In the lock of a welding gun, an aluminium air piston 12 mm thick, tapped M8 right through, must press on a hardened steel button. With the gun locked, the button's face is 44 mm from the piston's front face. In between, the part runs through a bronze bush with a bore of 20.05 mm and an O-ring, from 3 to 26 mm in front of the piston.

It pushes with 2.5 kN, or 3.1 kN at peak air pressure. The button can meet it tilted by 2°, so that its edge touches first. Nothing pulls on it. Stroke 13 mm; spatter and water about; 300 a year.

The nose takes repeated contact on its edge, and the shank slides in a seal. Both call for a hard surface, so the rod is turned from 42CrMo4, induction hardened at the nose, ground and hard chromed.

The shank is 19.96 mm across, which leaves 0.09 mm in the bush, and 44 mm long, to reach the button. The nose and the stud's tip have 1 mm chamfers; the shoulder's edge has none. The one at the nose takes the sharp corner off the edge that touches first, and leads the rod through the O-ring.

An M8 stud, 11.5 mm long with its 6 mm relief neck, screws into the piston and stays within its 12 mm. The neck lets the shoulder seat flat. The push goes through that shoulder, not the thread: 3,130 N on the ring between 8 and 19.96 mm is about 12 MPa, which the aluminium bears easily.

The model, in CadQuery:

```python
"""Lock rod."""

import cadquery as cq

LOCK_STROKE = 13
LOCK_SPARE = 3  # the lock piston stops short of its cap by this, so that its whole force clamps the tail
LOCK_V = 120
TAIL_V = 24
BUTTON_T = 4
LOCK_CAP_T = 17
LOCK_TUBE_LENGTH = 40
LOCK_SPIGOT = 6
LOCK_ROD_D = 20
LOCK_PISTON_T = LOCK_TUBE_LENGTH - 2 * LOCK_SPIGOT - LOCK_STROKE - LOCK_SPARE
LOCK_PISTON_Z = LOCK_CAP_T + LOCK_SPIGOT + LOCK_STROKE

result = (
    cq.Workplane("XY", origin=(0, 0, -11.5))
    .circle(8 / 2)
    .extrude(11.5 - 2)
    .faces("<Z")
    .edges()
    .chamfer(1)
    .faces(">Z")
    .workplane()
    .circle(6 / 2)
    .extrude(2)
    .faces(">Z")
    .workplane()
    .circle((LOCK_ROD_D - 0.04) / 2)
    .extrude(LOCK_V - TAIL_V - BUTTON_T - LOCK_PISTON_Z - LOCK_PISTON_T)
    .faces(">Z")
    .edges()
    .chamfer(1)
)
```
